Under a kiln stand's deck, a sliding holder presses a vent cup's rim up through a round 130 mm opening, against the kiln's floor. Measure from the middle of the opening, on the deck's underside.

- The cup has a 102 mm body under a flange 120 to 140 mm across; flange and rim together are up to 8 mm high. It slides in level from +x, by hand.
- The holder rides on three vertical 7 mm posts at (33, ±74) and (-74, 0). It rests against the deck and can be pulled down 10 mm, where 9.2 mm shoulders on the posts stop it.
- A 12 mm spring round each post pushes it up with 16 N at rest and 30 N at full travel.
- It must be able to tilt a little as the cup enters.
- Deck stiffeners stand at y = ±94.
- Warmth to 150 °C and damp fumes; fingers pull on it.
- One per stand, 1,000 stands a year.

A cup that enters from one side calls for a fork. I cut it from 1.9 mm zinc-coated steel, 172 mm wide, which leaves 8 mm to each stiffener. The slot is 110 mm wide, 4 mm clear each side of the body, so a 140 mm flange rests 15 mm on each arm. A 120 mm flange has only 5 mm when centred, which is the weak end of the range.

The arms' ends turn down 30° over 22 mm. That opens a mouth of about 11 mm at the tips, more than the cup's 8 mm, and gives the fingers something to pull. Both toes share one bend line, so one brake stroke makes them.

Holes of 8 mm on 7 mm posts allow the tilt, yet still catch the 9.2 mm shoulders. Corners are rounded to 8 mm for the hands, and the edges are deburred.

The part in OpenSCAD (millimetres):

```openscad
// Vent bracket. Origin: the middle of the opening, on the deck's underside. The cup slides in from +x.

$fn = 96;

DECK_T = 1.9; // 14 gauge
BRACKET_T = DECK_T;
VENT_D = 130;
VENT_HOLES_X = [33, 58];
VENT_HOLES_Y = 74;
SLOT_W = 110;
BRACKET_HALF = 86; // from the middle of the opening to the sides and the back
BRACKET_R = 8;
BRACKET_HOLE = 8; // lets it tilt on the 7 mm posts as the flange goes in
// the arms' ends are turned down to lead the flange in
TOE_X = 55;
TOE_L = 22;
TOE_ANGLE = 30;
STUDS = concat(
    [for (side = [-1, 1]) [VENT_HOLES_X[0], side * VENT_HOLES_Y]],
    [[-VENT_HOLES_Y, 0]] // the third stops the flange
);

eps = 0.01;

m = -BRACKET_T / 2;
toe_end = [TOE_X + TOE_L * cos(TOE_ANGLE), m - TOE_L * sin(TOE_ANGLE)]; // on the sheet's middle line
across = BRACKET_T / 2 * [sin(TOE_ANGLE), cos(TOE_ANGLE)]; // half the thickness, square to the toe

// the bend's radius is 1.5 times the thickness at the middle of the sheet
bend_r = 1.5 * BRACKET_T;
bend_centre = [TOE_X - bend_r * tan(TOE_ANGLE / 2), m - bend_r];

function bend_arc(r) = [
    for (i = [0:8]) let (a = i * TOE_ANGLE / 8) bend_centre + r * [sin(a), cos(a)]
];

module bracket() {
    outside = bend_arc(bend_r + BRACKET_T / 2);
    inside = bend_arc(bend_r - BRACKET_T / 2);

    rotate([90, 0, 0])
        linear_extrude(2 * BRACKET_HALF, center = true)
            polygon(concat(
                [[-BRACKET_HALF, 0]],
                outside,
                [toe_end + across, toe_end - across],
                [for (i = [len(inside) - 1:-1:0]) inside[i]],
                [[-BRACKET_HALF, -BRACKET_T]]
            ));
}

module slot() {
    linear_extrude(2 * TOE_L, center = true)
        translate([-VENT_D / 2, -SLOT_W / 2])
            offset(r = BRACKET_R) offset(delta = -BRACKET_R)
                square([2 * BRACKET_HALF, SLOT_W]);
}

// rounds a corner at the origin, with the sheet towards +x and +y
module corner() {
    linear_extrude(2 * BRACKET_T, center = true)
        difference() {
            translate([-eps, -eps]) square(BRACKET_R + eps);
            translate([BRACKET_R, BRACKET_R]) circle(BRACKET_R);
        }
}

difference() {
    bracket();
    slot();

    // the edges that run through the sheet's thickness
    for (side = [0, 1]) mirror([0, side, 0]) {
        translate([-BRACKET_HALF, -BRACKET_HALF, m]) corner();
        translate([toe_end[0], 0, toe_end[1]]) rotate([0, TOE_ANGLE, 0]) {
            translate([0, -BRACKET_HALF, 0]) rotate(90) corner();
            translate([0, -SLOT_W / 2, 0]) rotate(180) corner();
        }
    }

    for (p = STUDS)
        translate([p[0], p[1], -BRACKET_T - eps])
            cylinder(d = BRACKET_HOLE, h = BRACKET_T + 2 * eps);
}
```
